Behind the steel cap of each keypad key, a stem guides it, stops it and works a rubber dome. Depths from the face's front, on the key's axis, in mm.
- Cap: 11.6 square, 0.4 sheet, corner radius 2, front edge radius 1.2; front at −1.2, rim at 3.0 (up to 0.1 longer); a 4×1 slot in each side, centred at 1.5
- Guide: square bore, 11.93 across in front and 12.04 at its back end, depth 6.5, which stops the key at rest
- Dome: crown 6.4 across, free front at 3.7, to be pressed back 0.4 at rest
- Mat round the dome: front at 9.5, free outside 4.7 radius; lamps behind it at two opposite corners, 5.9 each way, need light through and no load at the stop
- Stroke 1.5; 150 N push
- Neighbouring keys at 19 and 16.5 pitch
- 240,000 yearly

Moulding the stem straight into the cap fixes the two without glue or play. Clear polycarbonate is tough and lets the lamps' light past. The plastic fills the cap's four slots, and behind the rim it widens to the cap's outside, with 0.1 mm of room for a long trim.

A flange 13.8 mm square meets the back of the guide and overlaps the bore by about 0.9 mm a side. It leaves 2.7 mm to the nearest neighbour.

Behind it stand four feet of 1.6 × 6 mm, centred 5.75 mm from the axis. They reach depth 8.0 mm, so they land after 1.5 mm, outside the dome and clear of the lamps. Alone, they would press the mat with 3.9 MPa at 150 N, so this stop is soft. The feet stand only 0.4 mm behind the flange, and the mat, 1.5 mm of 50 Shore A silicone, yields that far at roughly 1.3 MPa, or 50 N. Beyond that the flange bears on the mat too, and with full corners it would press over the lamps. So all four corners of the flange are chamfered by 3.3 mm each way, back to the stem; that leaves the lamps' centres 0.9 mm outside it and 7.2 mm of each side to meet the guide.

The crown enters a socket 7.4 mm wide and 3.5 mm deep and bears on a cross with a central hub, 0.4 mm compressed. Four cores round that cross keep the side walls under 1.7 mm, so the stem cools evenly.

The model, in FreeCAD:

```python
"""Key body."""

import math

import FreeCAD as App
import Part
from FreeCAD import Vector

DRAFT = 1
FINE_DRAFT = 0.5
ROOT_R = 0.5
CAP, CAP_R, CAP_EDGE_R, CAP_SHEET, PROUD = 11.6, 2, 1.2, 0.4, 1.2
CAP_HIGH, CAP_TRIM, LUG_W, LUG_H, LUG_R, LUG_Z = 4.2, 0.1, 4, 1, 0.3, 2.7
STROKE = 1.5
KEY_WALL, KEY_RIB, HUB, FLANGE, FLANGE_T, STOP_W, STOP_T, STOP_X = 1.2, 1.1, 3, 13.8, 1.1, 6, 1.6, 5.75
FLANGE_CUT = 3.3
CROWN_SOCKET, CROWN_IN = 7.4, 3.5
GUIDE_DEEP = 6.5
BOARD_Z = 11
MAT_T = 1.5
MAT_Z = BOARD_Z - MAT_T

O, Y, Z = Vector(0, 0, 0), Vector(0, 1, 0), Vector(0, 0, 1)


def block(width, height, deep, z=0, x=0):
    """A box centred on (x, 0), with its bottom at z."""
    return Part.makeBox(width, height, deep, Vector(x - width / 2, -height / 2, z))


def edges_along(shape, axis):
    """The straight edges parallel to the axis."""
    return [
        e for e in shape.Edges
        if isinstance(e.Curve, Part.Line) and e.tangentAt(e.FirstParameter).cross(axis).Length < 1e-6
    ]


def rounded(points, corner_r, z):
    """A closed polygon with rounded corners, at height z."""
    points = [Vector(x, y, z) for x, y in points]
    arcs = []
    for i, p in enumerate(points):
        u = (points[i - 1] - p).normalize()
        v = (points[(i + 1) % len(points)] - p).normalize()
        half = u.getAngle(v) / 2
        run = corner_r / math.tan(half)
        middle = (u + v).normalize() * (corner_r / math.sin(half) - corner_r)
        arcs.append((p + u * run, p + middle, p + v * run))
    edges = []
    for i, (start, middle, end) in enumerate(arcs):
        edges.append(Part.Arc(start, middle, end).toShape())
        edges.append(Part.LineSegment(end, arcs[(i + 1) % len(arcs)][0]).toShape())
    return Part.Wire(edges)


def rounded_square(size, corner_r, z):
    """A square with rounded corners, at height z."""
    h = size / 2
    return rounded([(-h, -h), (h, -h), (h, h), (-h, h)], corner_r, z)


def make_tray(width, height, corner_r, edge_r, deep):
    """The solid that a drawn cup encloses, with its bottom on z = 0."""
    tray = block(width, height, deep)
    tray = tray.makeFillet(corner_r, edges_along(tray, Z))
    return tray.makeFillet(edge_r, [e for e in tray.Edges if abs(e.CenterOfMass.z) < 1e-6])


def make_lugs():
    """Four slots in the cap's skirt, which the key body fills and so locks the cap on"""
    lug = block(LUG_W, CAP, LUG_H, LUG_Z - LUG_H / 2)
    lug = lug.makeFillet(LUG_R, edges_along(lug, Y))
    return lug.fuse(lug.rotated(O, Z, 90))


top, neck, back, head = CAP_SHEET - PROUD, CAP_HIGH + CAP_TRIM - PROUD, GUIDE_DEEP + FLANGE_T, CAP - 2 * CAP_SHEET
pocket = (head - 2 * KEY_WALL - KEY_RIB) / 2

tray = make_tray(head, head, CAP_R - CAP_SHEET, CAP_EDGE_R - CAP_SHEET, neck - top).translated(Vector(0, 0, top))
lugs = make_lugs().translated(Vector(0, 0, -PROUD))
flare = (GUIDE_DEEP - neck) * math.tan(math.radians(FINE_DRAFT))
stem = Part.makeLoft(
    [rounded_square(CAP, CAP_R, neck), rounded_square(CAP + 2 * flare, CAP_R + flare, GUIDE_DEEP)], True, True
)
# The flange's corners are cut back to the stem, clear of the lamps, as a hard push sinks the feet into the mat
flange = block(FLANGE, FLANGE, FLANGE_T, GUIDE_DEEP)
flange = flange.makeChamfer(FLANGE_CUT, edges_along(flange, Z))

# Four feet land on the mat's base at the end of the stroke, clear of the lamps; a tilted key still closes first
foot = block(STOP_T, STOP_W, MAT_Z - STROKE - back, back, STOP_X)
foot = foot.makeFillet(LUG_R, edges_along(foot, Z))
feet = [foot.rotated(O, Z, angle) for angle in (0, 90, 180, 270)]
body = tray.multiFuse([lugs, stem, flange] + feet).removeSplitter()

# Cored from the back; the mat's crown stands in a socket and bears on a cross and its hub
near, far = KEY_RIB / 2, KEY_RIB / 2 + pocket
hub = HUB / math.sqrt(2) - near


def core_profile(inset, z):
    """The outline of one core, drawn in by the inset on every side."""
    n, f, h = near + inset, far - inset, hub + (math.sqrt(2) - 1) * inset
    return rounded([(n, h), (h, n), (f, n), (f, f), (n, f)], ROOT_R - inset, z)


floor = top + KEY_WALL
core = Part.makeLoft(
    [core_profile(0, back), core_profile((back - floor) * math.tan(math.radians(FINE_DRAFT)), floor)], True, True
)
for angle in (0, 90, 180, 270):
    body = body.cut(core.rotated(O, Z, angle))
socket_r = CROWN_SOCKET / 2
socket = Part.makeCone(
    socket_r - CROWN_IN * math.tan(math.radians(DRAFT)), socket_r, CROWN_IN, Vector(0, 0, back - CROWN_IN)
)
# The socket's seam is turned into a pocket, off the ribs
body = body.cut(socket.rotated(O, Z, 45))

result = body.removeSplitter()
Part.show(result)
```
